The last gear of a small servo, and the shaft its arm is fitted to. Datum: the wheel's underside, z up the axis; sizes in mm.

- Driven at 3.1:1 by a hardened pinion of 10 teeth, module 0.4, 20 degrees, shift +0.4, centres 8.2, teeth from z 0 to 3.1.
- Bearings: 4 x 8 x 2 from z -1.5, whose outer ring turns with the gear; 5 x 8 x 2 from z 5.5, whose inner ring turns with it. Neither may be pressed on.
- The arm: 21-tooth spline, 4.9 across, z 8.35 to 11.35, M2.5 screw.
- A sensor coupler, 3.4 wide and 2.9 long, round at one end, flat 1.2 from the axis at the other, enters from below at z 0.7 and slides 0.15 each way.
- Two fixed posts above z 3.1, their faces 1.1 from the axis on the pinion's side, must stop it at 95 degrees each way from neutral, where the coupler's flat faces the pinion.
- Two wheels turn on the pinion's axis: one 10.56 across from z 3.1 to 4.6, which passes 2.92 from this gear's axis, and one 10.88 across below z -1.9.
- Torque 590 N mm; 131 N at a post, radius 4.5.
- 50,000 a year.

Teeth, spline, a stop and a blind socket that is not round would take many cuts from bar. At this volume, metal injection moulding forms them together. The steel is 420 stainless, hardened to 45 HRC.

The wheel has 31 teeth, 2.7 mm wide. They carry 590 / 6.2 = 95 N. Shifted by -0.4 to suit the pinion, a tooth is 0.59 mm thick at its foot. With the whole load near the tip of one tooth, 0.83 mm up, the root sees 6 x 95 x 0.83 / (2.7 x 0.59²) = about 500 MPa, under half of the steel's yield of about 1,200 MPa. Round the M2.5 thread, the spline's 4.3 mm root sees 43 MPa in torsion.

A 9.8 mm hub under the wheel takes the lower bearing in an 8.01 mm seat; the upper journal is 4.99. Both slip in with 0.01 mm of play and are ground in one holding, so they share an axis. A shoulder at z 5.35 leaves 0.15 mm of end float.

The stop lug's sides close in by 5 degrees each, so at 95 degrees it meets a post flat. The socket is 3.55 mm deep and ends 0.9 mm short of the thread's drill point.

CAD program (build123d, mm):

```python
"""Output gear. Hub, wheel, stop lug, shank, journal and horn spline in one piece; z = 0 is the wheel's underside.

The levels among the constants are heights above the servo's base; less OUTPUT_Z, they are heights here.
"""

import math
from collections import namedtuple
from build123d import *

UPPER_SEAM = 19.4
ROOF = 1.1
THIN_ROOF = 0.8
DRAFT = 0.55
PLAY = 0.05  # a side in seats
LEAD_IN = 0.3
BLEND_R = 0.2
PRESSURE_ANGLE = 20
SHIFT = 0.4
BACKLASH = 0.015
WHEEL_THINNING = 0.035  # the wheels carry most of the backlash that moulded centres need
Teeth = namedtuple("Teeth", "module count shift thinning depth", defaults=(BACKLASH, 2.25))
OUTPUT_WHEEL = Teeth(0.4, 31, -SHIFT, WHEEL_THINNING)


def tip_d(teeth):
    return teeth.module * (teeth.count + 2 + 2 * teeth.shift)


TOOTH_CHAMFER = 0.1
COLLAR_H = 0.1
FACE_GAP, END_FLOAT = 0.4, 0.15  # gears that overlap keep 0.15 between their faces at the ends of their floats
END_PLAY = END_FLOAT / 3
DECK_Z = UPPER_SEAM - ROOF
WELL_Z = DECK_Z + THIN_ROOF
WHEEL_1_W = 1.7
WHEEL_2_W = 1.1
OUTPUT_W = 2.7
WHEEL_1_Z = WELL_Z + COLLAR_H + END_PLAY
WHEEL_2_Z = WHEEL_1_Z + WHEEL_1_W + FACE_GAP
OUTPUT_Z = WHEEL_2_Z + WHEEL_2_W + FACE_GAP
SLIP = 0.01
SPLINE_D, SPLINE_ROOT_D, SPLINE_TEETH, SPLINE_LAND, SPLINE_TOP = 4.9, 4.3, 21, 0.14, 34.2  # 21T horn spline
SPLINE_CHAMFER, DRILL_POINT = 0.35, 118
HORN_THREAD = 2.5
HORN_THREAD_L = 4.5
HORN_DRILL = 2.05
HORN_DRILL_L = 5.6
SHANK_D = 5.55
Bearing = namedtuple("Bearing", "bore outside width")
UPPER_BEARING, LOWER_BEARING = Bearing(5, 8, 2), Bearing(4, 8, 2)  # MR85 and MR84
SHANK_TOP = 28.2
RELIEF = 0.2
SHOULDER_W = 0.6
UPPER_BEARING_Z, LOWER_BEARING_Z = SHANK_TOP + END_FLOAT, WHEEL_2_Z
JOURNAL_D = UPPER_BEARING.bore - SLIP
LOWER_SEAT_D = LOWER_BEARING.outside + SLIP
JOURNAL_TOP = UPPER_BEARING_Z + UPPER_BEARING.width + PLAY
HUB_D = 9.8  # under the wheel, round the lower bearing
COUPLER_W, COUPLER_FLAT, COUPLER_L, COUPLER_R = 3.4, 1.2, 2.9, 0.3
GATE_ROOM = 0.65  # in the socket, over the coupler's top face, which carries its gate
DRIFT = 0.15
SOCKET_Z = LOWER_BEARING_Z + LOWER_BEARING.width + RELIEF
LUG_W = 2.2
LUG_R = 5.3
LUG_H = 2
HARD_STOP = 95
RISING = (Align.CENTER, Align.CENTER, Align.MIN)


def upward(z):
    return Plane.XY.offset(z)


def downward(z):
    """A sketch plane that faces down; its y runs against the product's."""
    return Plane((0, 0, z), x_dir=(1, 0, 0), z_dir=(0, 0, -1))


def lean(height, angle=DRAFT):
    return height * math.tan(math.radians(angle))


def polar(radius, angle):
    return radius * math.cos(angle), radius * math.sin(angle)


def edges_at(part, z):
    return part.edges().filter_by(lambda e: abs(e.bounding_box().min.Z - z) < 1e-3 and e.bounding_box().size.Z < 1e-3)


def rims(part, z, diameter):
    return edges_at(part, z).filter_by(GeomType.CIRCLE).filter_by(lambda e: abs(2 * e.radius - diameter) < 1e-3)


def coupler_outline(drift=0):
    """Round at one end and square at the other, so that coupler and socket go together one way only"""
    with BuildSketch(mode=Mode.PRIVATE) as outline:
        with Locations((-drift, 0)):
            Circle(COUPLER_W / 2)
            Rectangle(COUPLER_W, 2 * COUPLER_W, align=(Align.MIN, Align.CENTER), mode=Mode.SUBTRACT)
            Rectangle(COUPLER_FLAT + 2 * drift, COUPLER_W, align=(Align.MIN, Align.CENTER))
        fillet(outline.vertices().group_by(Axis.X)[-1], COUPLER_R)
    return outline.sketch


def lug_outline():
    """The stop lug points to -x; its sides close in so that each meets its post flat"""
    with BuildSketch(mode=Mode.PRIVATE) as outline:
        tip = LUG_W / 2 - lean(LUG_R, HARD_STOP - 90)
        Polygon((0, LUG_W / 2), (-LUG_R, tip), (-LUG_R, -tip), (0, -LUG_W / 2), align=None)
        fillet(outline.vertices().group_by(Axis.X)[0], BLEND_R)
    return outline.sketch


def gear_outline(teeth):
    """An involute wheel with a tooth on +x."""
    pitch_r = teeth.module * teeth.count / 2
    pressure = math.radians(PRESSURE_ANGLE)
    base_r, tip_r = pitch_r * math.cos(pressure), tip_d(teeth) / 2
    root_r = tip_r - teeth.depth * teeth.module
    thickness = teeth.module * (math.pi / 2 + 2 * teeth.shift * math.tan(pressure)) - teeth.thinning

    def half_angle(r):
        roll = math.acos(min(base_r / r, 1))
        return thickness / (2 * pitch_r) + math.tan(pressure) - pressure - math.tan(roll) + roll

    foot_r = max(base_r, root_r)
    radii = [foot_r + (tip_r - foot_r) * share for share in (0, 0.15, 0.4, 0.7, 1)]
    step = 2 * math.pi / teeth.count
    with BuildSketch(mode=Mode.PRIVATE) as outline:
        with BuildLine():
            for middle in (k * step for k in range(teeth.count)):
                for side in (-1, 1):
                    Spline([polar(r, middle + side * half_angle(r)) for r in radii])
                    if root_r < base_r:
                        Line(*(polar(r, middle + side * half_angle(base_r)) for r in (root_r, base_r)))
                ThreePointArc([polar(tip_r, middle + side * half_angle(tip_r)) for side in (-1, 0, 1)])
                ThreePointArc([polar(root_r, middle + a) for a in (half_angle(foot_r), step / 2, step - half_angle(foot_r))])
        make_face()
    return outline.sketch


def spline_corners():
    """The corners of the horn spline's vee teeth, with a tooth on +x."""
    step, land = 2 * math.pi / SPLINE_TEETH, SPLINE_LAND / SPLINE_D
    tooth = ((SPLINE_D, -land), (SPLINE_D, land), (SPLINE_ROOT_D, step / 2 - land), (SPLINE_ROOT_D, step / 2 + land))
    return [polar(d / 2, k * step + a) for k in range(SPLINE_TEETH) for d, a in tooth]


def output_wheel(shank_h):
    """The output gear's moulded outside up to its shoulder: hub, teeth, stop lug and shank"""
    with BuildPart(mode=Mode.PRIVATE) as wheel:
        extrude(gear_outline(OUTPUT_WHEEL), OUTPUT_W)
        with BuildSketch(downward(0)):
            Circle(HUB_D / 2)
        extrude(amount=OUTPUT_Z - LOWER_BEARING_Z, taper=DRAFT)
        with BuildSketch(upward(OUTPUT_W)):
            add(lug_outline())
        extrude(amount=LUG_H)
        with BuildSketch(upward(OUTPUT_W)):
            Circle(SHANK_D / 2)
        extrude(amount=shank_h - OUTPUT_W, taper=DRAFT)
    return wheel.part


foot, shoulder, tip = LOWER_BEARING_Z - OUTPUT_Z, SHANK_TOP - OUTPUT_Z, SPLINE_TOP - OUTPUT_Z
journal_top = JOURNAL_TOP - OUTPUT_Z
with BuildPart() as gear:
    add(output_wheel(shoulder))
    Cylinder(JOURNAL_D / 2, journal_top, align=RISING)
    with BuildSketch(upward(journal_top)):
        Polygon(*spline_corners(), align=None)
    extrude(amount=tip - journal_top)
    with BuildSketch(Plane.XZ):
        Polygon((SPLINE_D / 2 - SPLINE_CHAMFER, tip), (SPLINE_D / 2 + SPLINE_CHAMFER, tip - 2 * SPLINE_CHAMFER), (SPLINE_D / 2 + SPLINE_CHAMFER, tip), align=None)
    revolve(axis=Axis.Z, mode=Mode.SUBTRACT)
    # Tapped hole for the horn screw
    with BuildSketch(Plane.XZ):
        drill_r, thread_r = HORN_DRILL / 2, HORN_THREAD / 2
        Polygon((0, tip), (0, tip - HORN_DRILL_L - lean(drill_r, 90 - DRILL_POINT / 2)), (drill_r, tip - HORN_DRILL_L), (drill_r, tip - HORN_THREAD_L), (thread_r, tip - HORN_THREAD_L),
                (thread_r, tip - TOOTH_CHAMFER), (thread_r + TOOTH_CHAMFER, tip), align=None)
    revolve(axis=Axis.Z, mode=Mode.SUBTRACT)
    # Lower bearing seat with its relief, and the one-way socket for the coupler
    with Locations((0, 0, foot)):
        Cylinder(LOWER_SEAT_D / 2, LOWER_BEARING.width, align=RISING, mode=Mode.SUBTRACT)
        Cylinder(LOWER_BEARING.outside / 2 - SHOULDER_W, LOWER_BEARING.width + RELIEF, align=RISING, mode=Mode.SUBTRACT)
    chamfer(rims(gear, foot, LOWER_SEAT_D), LEAD_IN)
    with BuildSketch(upward(SOCKET_Z - OUTPUT_Z)):
        add(coupler_outline(DRIFT))
    extrude(amount=COUPLER_L + GATE_ROOM, mode=Mode.SUBTRACT)

result = gear.part
```
